The top of a training bench is made of boards laid side by side. This one lies at the front edge and also lets cables down into the cabinet.

- It spans two rails, 1,040 mm between centres, and ends 17 mm beyond each centre, where a cover strip begins. Between them it also rests, without screws, on two cross rails of the same height, 208 and 408 mm from the left rail's centre.
- It shares the top at a pitch of 80 mm, between a fixed rail and the next board; boards vary by ±0.3 mm in width.
- The top surface is 20 mm above the rails. M4 nuts wait in the rails' slots.
- Stations bolt on anywhere along it: 8 mm T-slots for M5 nuts, 20 mm either side of the board's middle.
- A cable grommet for a 50 mm hole sits on the middle line, 119 mm from the left end.
- A person may lean on it with 200 N.
- 300 a year.

T-slots along the whole length call for an extruded profile: I saw it from 6063-T6 stock to 1,074 mm, drill it in a jig and anodise it.

The section is 79.4 mm wide, 0.6 mm under the pitch. Neighbours at the top of their tolerance still don't touch. The screws' nuts slide along the rails, so a gauge in the boards' slots sets the 80 mm pitch while the screws are tightened, and they then hold it. Hollow cells between and beside the slots save weight. The longest span between rails is 632 mm. With 200 N at its middle the bending moment is at most 32 N m; on a section of about 37,000 mm⁴ that gives 10 MPa and 0.4 mm of sag.

One M4 screw at each end, in opposite slots, goes through the slot's floor into the rail. Its head is then below the surface, and stations can stand over it.

The 50 mm grommet hole cuts both slots and leaves 14.7 mm of width on each side. That is acceptable because it lies between two rails only 208 mm apart: 200 N right beside the hole gives 10 N m at most, and even one of the two strips alone, with about 8,000 mm⁴, then sees only 14 MPa.

The model, in build123d:

```python
"""Front plank. It lies along z from its left end, z = 0; y is up, and x points to the rear."""

from build123d import *

class Sizes:
    """A group of named sizes."""

    def __init__(self, **sizes):
        self.__dict__.update(sizes)


WIDTH = 1080
BAR = 40
PLANK = (80, 20)
END_CAP = 3
PLANK_GAP = 0.6  # planks are so much narrower than their pitch, twice the extrusion's tolerance; a gauge sets the pitch, and their screws hold it
SLOT = Sizes(mouth=8.2, lip=4, wide=20, upright=6.5, floor=8, depth=12.2, core=6.8)
GROMMET = Sizes(hole=50, front=(-418, -280), rear=(-464, 280), console=(400, -200))
CLEAR = {2.5: 2.9, 3: 3.4, 4: 4.5, 5: 5.5, 6: 6.6, 8: 9}
DOWN = (Align.CENTER, Align.CENTER, Align.MAX)
TO_Y = Rot(-90, 0, 0)


def grid(xs, ys, z=0, turn=Location()):
    return [Pos(x, y, z) * turn for x in xs for y in ys]


def both(size):
    return (-size, size)


def drill(places, diameter, depth, above=0):
    """Holes that go down each place's z."""
    with Locations(*[place * Pos(0, 0, above) for place in places]):
        Cylinder(diameter / 2, depth + above, align=DOWN, mode=Mode.SUBTRACT)


def tee_slot():
    """Slot 8, open toward +y at the origin."""
    s = SLOT
    side = [(s.mouth / 2, 1), (s.mouth / 2, -s.lip), (s.wide / 2, -s.lip), (s.wide / 2, -s.upright), (s.floor / 2, -s.depth)]
    return Face(Wire.make_polygon([(-x, y) for x, y in side] + side[::-1]))


def plank_section():
    """Its top is y = 0."""
    w, h = PLANK[0] - PLANK_GAP, PLANK[1]
    with BuildSketch() as section:
        with Locations((0, -h / 2)):
            RectangleRounded(w, h, 0.8)
            RectangleRounded(15, h - 5, 1.5, mode=Mode.SUBTRACT)
        with Locations(*grid(both(BAR / 2), [0])):
            add(tee_slot(), mode=Mode.SUBTRACT)
        with Locations(*grid(both(w / 2 - 5), [-h / 2])):
            RectangleRounded(5, h - 5, 1, mode=Mode.SUBTRACT)
    return section.sketch


PLANK_LENGTH = WIDTH - 2 * END_CAP
PLANK_SCREWS = [Pos(s * BAR / 2, -SLOT.depth, PLANK_LENGTH / 2 + s * (WIDTH - BAR) / 2) * TO_Y for s in (-1, 1)]
grommet = GROMMET.front[0]
screws = ()

with BuildPart() as part:
    extrude(plank_section(), PLANK_LENGTH)
    drill([*PLANK_SCREWS, *screws], CLEAR[4], PLANK[1])
    if grommet:
        drill([Pos(0, 0, PLANK_LENGTH / 2 + grommet) * TO_Y], GROMMET.hole, PLANK[1])

result = part.part
```
